An owner opens this door by hand, without tools, to take the 16 g battery out of a toy aircraft, and it must stay shut when the toy drops 1 m. Heights are from the floor, and x and y from the centre of the battery box: the box's rim is 37 x 30.8 mm at z 18.5; the hinge is a 1.4 mm screw along x at y 17.45, z 19.3, between lugs 6 mm apart centred on x 1.3; and the catch is the edge of a 6.8 mm wide window at x -9, y -15.7, with its upper face at z 27.5 and a 0.5 mm bevel under the edge, which is 1 mm thick. Below the catch the box's wall has a slot 6.4 mm wide, from the rim up to z 26.5, where the latch lies flush and a finger presses it. Under the cell, whose lower face is at z 15.7, must lie a joined plug of 14 x 6.4 x 3.2 mm and the loops of its 1.3 mm leads; the yearly need is 150,000.

The latch has to bend every time the battery is charged, so the door is moulded in ABS with the latch in one piece.

The latch is a 1 mm arm, 6 mm wide, that rises 12 mm from the door's floor to the catch. Two slits in the rim free its foot. A finger presses it about 7 mm above the floor. To come free the barb must move 0.8 mm: 0.55 mm of hold, and 0.26 mm because the door's arc carries it outward. The strain is then 3 x 1 x 0.8 / (7 x (3 x 12 - 7)) = 1.2 %, acceptable for ABS in short bends. The owner need press no further than until the door gives: 7°, which moves the barb 1.5 mm, would strain the arm 2.2 %, too much for every charge. The barb reaches 0.55 mm past the catch's edge, with a ramp above so that the door closes with a push, and 0.25 mm of play.

A well of 28.9 x 16.4 mm goes down to z 11.8 for the plug and the slack leads. The 5.5 mm knuckle turns freely on the screw in a 1.6 mm bore, which one slide cores.

CAD program (build123d, mm):

```python
"""Battery door."""

from functools import cache
from math import radians, tan
from build123d import *

DRAFT, RIB_DRAFT = 1, 0.6
SCREW_HINGE = 12
CLEAR_D = 1.6
INSIDE_R = 0.3
RIM_BOTTOM = 27.5
RIM_TOP = 34
BELLY_WALL = 1
BELLY_BOTTOM = RIM_BOTTOM - BELLY_WALL
BOX_L = 37.2
BOX_W = 31
BOX_CORNER = 3.5
BOX_BOTTOM = 18.5
DOOR_BOTTOM, DOOR_EDGE, DOOR_WALL = 14.7, 2.8, 1
WELL_ENDS, WELL_W, WELL_CORNER, WELL_FLOOR = (-12.2, 16.7), 16.4, 2, 11.8  # a well in the door takes the plug and the slack of its leads
HINGE_X = 1.3
HINGE_Y = 17.45
HINGE_Z = 19.3
KNUCKLE_R = 1.75
KNUCKLE_L = 5.5
LATCH_X = -9
LATCH_W = 6
LATCH_PLAY = 0.25
LATCH_HEAD = 1.5
BARB = 0.55
LATCH_TIP = 0.5
CELL_Y = 1.2


def lean(height, draft=DRAFT):
    return height * tan(radians(draft))


def drafted(sketch, start, end, draft=DRAFT, mode=Mode.ADD):
    """Extrudes a plan sketch from one height to another, narrowing as it goes."""
    neutral = Plane((0, 0, start), z_dir=(0, 0, end - start))
    solids = [Solid.extrude(Pos(0, 0, start) * face, (0, 0, end - start)) for face in sketch.faces()]
    add([solid.draft(solid.faces().sort_by(Axis.Z)[1:-1], neutral, draft) for solid in solids], mode=mode)


def straight(sketch, start, end, mode=Mode.ADD):
    """Extrudes a plan sketch from one height to another."""
    extrude(Pos(0, 0, start) * sketch, amount=abs(end - start), dir=(0, 0, 1 if end > start else -1), mode=mode)


def cored(sketch, mouth, floor, draft=DRAFT):
    """Takes out a drafted pocket whose floor is rounded into its walls."""
    with BuildPart() as pocket:
        drafted(sketch, mouth, floor, draft)
        fillet(pocket.edges().group_by(Axis.Z)[-1 if floor > mouth else 0], INSIDE_R)
    add(pocket.part, mode=Mode.SUBTRACT)


def discs(d, *points):
    with BuildSketch() as sketch:
        with Locations(*(points or [(0, 0)])):
            Circle(d / 2)
    return sketch.sketch


def block(x0, x1, width, y=0, corner=0):
    with BuildSketch() as sketch:
        with Locations(((x0 + x1) / 2, y)):
            RectangleRounded(x1 - x0, width, corner) if corner else Rectangle(x1 - x0, width)
    return sketch.sketch


def rounded(corners):
    """A polygon from rows of x, y and corner radius."""
    with BuildSketch() as sketch:
        Polygon(*[corner[:2] for corner in corners], align=None)
        for x, y, *radius in corners:
            if any(radius):
                fillet(sketch.vertices().sort_by_distance((x, y, 0))[0], radius[0])
    return sketch.sketch


BOX_LEAN = lean(BELLY_BOTTOM - BOX_BOTTOM, RIB_DRAFT)
LATCH_CATCH, LATCH_ROOT = RIM_BOTTOM + LATCH_PLAY, DOOR_BOTTOM + DOOR_WALL
LATCH_FACE = BOX_LEAN - BOX_W / 2 - lean(LATCH_CATCH - BOX_BOTTOM, RIB_DRAFT)
CATCH_EDGE = LATCH_FACE - 0.15


def box_outline(inset=0):
    return block(inset - BOX_L / 2, BOX_L / 2 - inset, BOX_W - 2 * inset, corner=BOX_CORNER - inset)


def across(x, length, y0, y1, corner=0):
    """A rectangle that is centred on x and runs from one y to another."""
    return block(x - length / 2, x + length / 2, y1 - y0, (y0 + y1) / 2, corner)


def hinge_bore(d):
    with BuildPart() as bore:
        extrude(Plane.YZ.offset(HINGE_X) * discs(d, (HINGE_Y, HINGE_Z)), amount=SCREW_HINGE, both=True)
    return bore.part


def well_outline(wall=0):
    return block(WELL_ENDS[0] - wall, WELL_ENDS[1] + wall, WELL_W + 2 * wall, CELL_Y, WELL_CORNER + wall)


@cache
def make_battery_door():
    with BuildSketch(Plane.YZ.offset(HINGE_X)) as knuckle:
        add(discs(2 * KNUCKLE_R, (HINGE_Y, HINGE_Z)))
        add(rounded([(HINGE_Y, HINGE_Z), (HINGE_Y - KNUCKLE_R, HINGE_Z), (HINGE_Y - KNUCKLE_R, BOX_BOTTOM), (BOX_W / 2 - 0.8, BOX_BOTTOM),
                     (BOX_W / 2 - 0.9, LATCH_ROOT + 0.8), (HINGE_Y + 0.35, HINGE_Z - KNUCKLE_R + 0.08)]))
    rim, top = BOX_LEAN - BOX_W / 2, LATCH_CATCH + LATCH_HEAD
    latch = rounded([(rim + DOOR_WALL, BOX_BOTTOM), (LATCH_FACE + DOOR_WALL - 0.02, top), (LATCH_FACE + DOOR_WALL - LATCH_TIP, top),
                     (CATCH_EDGE - BARB, LATCH_CATCH + 0.3), (CATCH_EDGE - BARB, LATCH_CATCH), (LATCH_FACE, LATCH_CATCH), (rim, BOX_BOTTOM)])
    with BuildPart() as arm:
        extrude(Plane.YZ.offset(LATCH_X) * latch, amount=LATCH_W, both=True)
        drafted(across(LATCH_X, LATCH_W, -BOX_W, 0), BOX_BOTTOM, RIM_TOP, RIB_DRAFT, Mode.INTERSECT)
    with BuildPart() as hollow:
        straight(box_outline(BOX_LEAN + DOOR_WALL), LATCH_ROOT, BOX_BOTTOM)
        fillet(hollow.edges().group_by(Axis.Z)[0], DOOR_EDGE - DOOR_WALL)
    with BuildPart() as well:
        drafted(well_outline(DOOR_WALL), LATCH_ROOT + 0.5, WELL_FLOOR - DOOR_WALL)
        fillet(well.edges().group_by(Axis.Z)[0], DOOR_WALL + INSIDE_R)
    with BuildPart() as door:
        straight(box_outline(BOX_LEAN), DOOR_BOTTOM, BOX_BOTTOM)
        fillet(door.edges().group_by(Axis.Z)[0], DOOR_EDGE)
        extrude(knuckle.sketch, amount=KNUCKLE_L / 2, both=True)
        add(well.part)
        add(hollow.part, mode=Mode.SUBTRACT)
        cored(well_outline(), LATCH_ROOT + 0.5, WELL_FLOOR)
        add(hinge_bore(CLEAR_D), mode=Mode.SUBTRACT)
        # two slits in the rim let the latch bend from the floor up
        for side in (1, -1):
            straight(across(LATCH_X + side * (LATCH_W + 1) / 2, 1, -BOX_W, rim + DOOR_EDGE + 0.2), DOOR_BOTTOM, BOX_BOTTOM, Mode.SUBTRACT)
        add(arm.part)
    return door.part


result = make_battery_door()
```
